Behind a robot's aluminium beam a stepper motor is fitted through a window, and this part closes it against fingers while letting the motor's heat out. Measured from the motor's axis, with x toward the beam's near end, the window is 59 mm square, with a 12 mm wide notch for the lead that reaches x = -55.5; the 3 mm wall around it has M3 threads at (±22, ±35), the beam ends against a post at x = 32, and the motor's end lies 2 mm inside the wall's outer face. Cables hang nearby, the surface is in view, and 120 are needed each year.

Nothing loads this cover, so a flat plate of 1 mm steel is enough, laser-cut and powder-coated to match the beam. Tumbling takes the sharpness off its edges, which hands and cables can touch.

It measures 91.5 x 80 mm and is not centred on the motor. Toward the middle of the beam it reaches x = -60 and overlaps the lead notch by 4.5 mm. At the other end it stops at 31.5, which covers the window by 2 mm and leaves 0.5 mm to the post.

Seven slots, 40 x 3 mm, lie over the motor's end and open about 830 mm². At 3 mm they are too narrow for a finger. The plate lies wholly outside the wall, so it keeps the full 2 mm from the motor. The four holes are 3.4 mm.

The part in build123d (millimetres):

```python
"""Motor lid."""

from build123d import *

CLEAR = {3: 3.4, 4: 4.5, 5: 5.5, 6: 6.6}
THIN = 1  # the lid's sheet
MOTOR_LID = (-60, 31.5, 40)
MOTOR_LID_HOLES = (22, 35)
RIGHT = (1, 0, 0)
BACK = (0, 1, 0)
UP = (0, 0, 1)
HANGING = (Align.CENTER, Align.CENTER, Align.MAX)
CUT = Mode.SUBTRACT


def facing(point, way, across=None):
    """A place at a point, with its z along way."""
    return Location(Plane(origin=point, x_dir=across or (RIGHT if abs(way[0]) < 0.9 else BACK), z_dir=way))


def pair(size):
    return -size, size


def grid(x, y, z=0):
    return [(i, j, z) for i in pair(x) for j in pair(y)]


def rectangle(xs, ys):
    return [(xs[0], ys[0]), (xs[1], ys[0]), (xs[1], ys[1]), (xs[0], ys[1])]


def outline(corners, inner=0, outer=0):
    """A face through corners, with one radius in its inside corners and one on its outside corners."""
    turns = [(b[0] - a[0]) * (c[1] - b[1]) - (b[1] - a[1]) * (c[0] - b[0]) for a, b, c in zip(corners[-1:] + corners, corners, corners[1:] + corners[:1])]
    sense = 1 if sum(a[0] * b[1] - a[1] * b[0] for a, b in zip(corners, corners[1:] + corners[:1])) > 0 else -1
    face = Face(Wire.make_polygon(corners[::sense]))
    for radius, side in ((inner, -sense), (outer, sense)):
        chosen = [Vector(c) for c, turn in zip(corners, turns) if turn * side > 0]
        if radius and chosen:
            face = face.fillet_2d(radius, [v for v in face.vertices() if any((Vector(v) - c).length < 1e-6 for c in chosen)])
    return face


def prism(plane, corners, depth, inner=0, outer=0, mode=Mode.ADD):
    """Extrudes an outline from a plane."""
    with BuildSketch(plane) as sketch:
        add(outline(corners, inner, outer))
    extrude(sketch.sketch, amount=depth, dir=plane.z_dir, mode=mode)


def drill(way, points, d, depth):
    """Holes from a face that looks along way."""
    with Locations(*[facing(p, way) for p in points]):
        Cylinder(d / 2, depth, align=HANGING, mode=CUT)


def slots(plane, points, length, width, depth, angle=0):
    """Slots of an overall length, cut from a plane along its normal."""
    with BuildSketch(plane) as sketch:
        with Locations(*points):
            SlotOverall(length, width, rotation=angle)
    extrude(sketch.sketch, amount=depth, dir=plane.z_dir, mode=CUT)


with BuildPart() as lid:
    prism(Plane.XY, rectangle(MOTOR_LID[:2], pair(MOTOR_LID[2])), THIN, outer=3)
    drill(UP, grid(*MOTOR_LID_HOLES, THIN), CLEAR[3], THIN)
    slots(Plane.XY, [(0, y) for y in range(-21, 22, 7)], 40, 3, THIN)

result = lid.part
```
